One wheel of a pool cleaner reverses when its drive pinion moves between two tooth rings, so this shaft must turn and swing at once. Distances are from the middle of its driving socket, a 12-tooth module 1 spline 8 mm deep with 0.2 mm clearance. A sliding block with a 15.24 mm bore, tightest at 127 mm, spans 105.6 to 133.9 mm and moves 4.5 mm sideways. The wheel's 138-tooth internal and 104-tooth external rings start at 143 mm, and the wheel's web is at 154.5 mm; the pinion has 12 teeth with +0.4 shift. The first 100 mm has a clear way of 15 mm diameter; from there to the block the shaft runs in a slot 19.6 mm high. Stall puts 65 N on the pinion, in water without grease. 30,000 a year; the shaft must not drift into the wheel.

Swinging 4.5 mm at 127 mm is only 2°, so a splined end with tapered tooth tips can replace a universal joint. At the other end a long pinion reaches 153 mm, chamfered so that the ring finds its teeth.

The pinion overhangs the block's tightest part by 21 mm, which bends the shaft as it turns. I mould it in glass-filled PBT for stiffness. A solid 12 mm stem would sink and warp, so pockets from both sides leave a 2.4 mm web, a 2.8 mm rail along each edge and lattice ribs about 1.6 mm thick. At the lattice's outer end, stall gives 65 × 21/127 × 99 = 1,060 N mm, or about 24 MPa in the weaker direction.

The journal is 15 mm, in the block's tightest part. An 18.6 mm collar just inboard of the block stops outward drift.

The shaft lies in the mould's parting, whose halves form the lattice. A slide at each end forms the teeth and cores the shaft.

The model, in build123d:

```python
"""Left shaft. z runs outward from the middle of the cleaner, so that the middle of the driving socket is at z = -33; the splined ball end lets the pinion swing between the tooth rings."""

import math
from build123d import *

DRAFT = math.tan(math.radians(0.6))
LEAD_IN = 0.5                   # the pinion's blank is so much larger in radius than the journal
MODULE, THINNING = 1, 0.12
PINION = 12
RING_SHIFT = 0.4
GEAR_Y = 29
LEFT_D, LEFT_CORE, LEFT_COLLAR, PINION_Y = 15, 6.2, (18.6, 2), (106, 120)
SPLINE_L = 8
LATTICE_D, LATTICE_Y, LATTICE_BAYS, LATTICE_RAIL, LATTICE_RIB = 12, (-22, 66), 7, 2.8, 1.8
TUNNEL_Y = (72.5, 101)
SLIDE_WAIST_Y = 94


def polar(r, degrees):
    return Vector(r * math.cos(math.radians(degrees)), r * math.sin(math.radians(degrees)))


def chain(*runs):
    """A closed outline through runs of points: a list is straight from point to point, a tuple is a curve."""
    edges, ends = [], []
    for run in runs:
        points = [Vector(p) for p in run]
        edges.append([Edge.make_spline(points)] if isinstance(run, tuple) else [Edge.make_line(a, b) for a, b in zip(points, points[1:])])
        ends.append((points[0], points[-1]))
    for k, (_, last) in enumerate(ends):
        first = ends[(k + 1) % len(ends)][0]
        if (first - last).length > 1e-6:
            edges[k].append(Edge.make_line(last, first))
    return Wire([e for run in edges for e in run])


def profile(*runs):
    """The sketch of an (r, z) outline."""
    return Plane.XZ * Face(chain(*runs))


def turned(*runs):
    return Solid.revolve(profile(*runs), 360, Axis.Z)


def lofted(outline, *levels, on=Plane.XY):
    return Solid.make_loft([on.offset(z) * outline(grow) for z, grow in levels], True)


def cone(r, z0, z1, at=(0, 0), way=1):
    """A boss of radius r at z0 that narrows toward z1; with way = -1 it widens."""
    slim = r - way * DRAFT * abs(z1 - z0)
    return Solid.make_cone(r, slim, abs(z1 - z0), Plane((*at, z0), z_dir=(0, 0, z1 - z0)))


def flanks(count, grow, steps, gap_first=False, shift=0, thinning=THINNING):
    """Points up and down the flanks of an involute gear with a tooth, or a gap, on +x. Under the base circle the flanks are parallel."""
    pressure, r = math.radians(20), MODULE * count / 2
    base = r * math.cos(pressure)
    involute = lambda a: math.tan(a) - a
    # with a negative thinning it is the room inside an internal gear
    low, high = [r + (shift + h) * MODULE for h in ((-0.95, 1.25) if thinning < 0 else (-1.25, 0.95))]
    half = ((math.pi / 2 + 2 * shift * math.tan(pressure)) * MODULE - thinning) / (2 * r) + involute(pressure)
    width = lambda q: math.degrees(half + grow / q - involute(math.acos(base / q)) if q > base else math.asin((base * math.sin(half) + grow) / q))
    radii = [low + grow + (high - low) * k / steps for k in range(steps + 1)]
    middles = [(k + 0.5 * gap_first) * 360 / count for k in range(count)]
    return [tuple(polar(q, middle + way * width(q)) for q in radii[::-way]) for middle in middles for way in (-1, 1)]


def teeth(count, **form):
    return lambda grow: chain(*flanks(count, grow, 5, **form))


BALL_Y, NECK_Y = -GEAR_Y - SPLINE_L / 2, 0.4 - GEAR_Y
LEFT_COLLAR_Y = TUNNEL_Y[0] - 0.5


def long_pinion():
    """Its end is chamfered, so that the wheel's ring finds the teeth."""
    (start, tip), r = PINION_Y, LEFT_D / 2 + LEAD_IN
    blank = turned([(0, start), (r, start), (r, tip - 1.5), (r - 1.5, tip), (0, tip)])
    return lofted(teeth(PINION, shift=RING_SHIFT, thinning=0), (start, DRAFT * (tip - start) - 0.05), (tip + 1, -0.05 - DRAFT)) & blank


r, stem, head, collar, flange = LEFT_D / 2, LATTICE_D / 2, PINION / 2 + 1, LEFT_COLLAR_Y, LEFT_COLLAR[0] / 2
neck, bay, journal = NECK_Y, (LATTICE_Y[1] - LATTICE_Y[0]) / LATTICE_BAYS, SLIDE_WAIST_Y - 6
with BuildPart() as shaft:
    revolve(profile([(0, neck), (head, neck), (head, neck + 1.2), (stem, neck + 2.5), (stem, collar - LEFT_COLLAR[1] - 0.2), (flange, collar - LEFT_COLLAR[1]), (flange, collar - 0.1),
                     (stem, collar), (stem, journal - 2), (r, journal), (r, PINION_Y[0]), (0, PINION_Y[0])]), Axis.Z)
    ball = turned([(0, neck - SPLINE_L - 1), (head - 1.5, neck - SPLINE_L - 1), (head - 0.2, BALL_Y), (head - 0.1, neck + 1), (0, neck + 1)])
    add(lofted(teeth(PINION), (neck - SPLINE_L, -DRAFT * SPLINE_L), (neck, 0)) & ball)
    add(long_pinion())
    add([cone(LEFT_CORE / 2 - 0.6, BALL_Y - SPLINE_L / 2, LATTICE_Y[0] - 1.5), cone(LEFT_CORE / 2 + 0.1, PINION_Y[1], LATTICE_Y[1] + 1.5)], mode=Mode.SUBTRACT)
    # pockets from both sides leave a web, a rail along each of its edges, and a lattice of ribs between the rails
    rail, apex = stem - LATTICE_RAIL, stem - LATTICE_RAIL - LATTICE_RIB / 2
    for face in (1, -1):
        pockets = []
        for k in range(2 * LATTICE_BAYS + 1):
            way, z = (-1) ** k, LATTICE_Y[0] + k * bay / 2
            low, high = max(z - bay / 2 + LATTICE_RIB, LATTICE_Y[0]), min(z + bay / 2 - LATTICE_RIB, LATTICE_Y[1])
            tip = min(max(z, low + 0.5), high - 0.5)
            pocket = lambda g: chain([(way * (rail + g), low - g), (way * (rail + g), high + g), (-way * (apex + g), tip + 0.5 + g), (-way * (apex + g), tip - 0.5 - g)])
            pockets.append(lofted(pocket, (face * 1.2, -0.1), (face * (stem + 1), 0.05), on=Plane.XZ))
        add(pockets, mode=Mode.SUBTRACT)

result = shaft.part
```
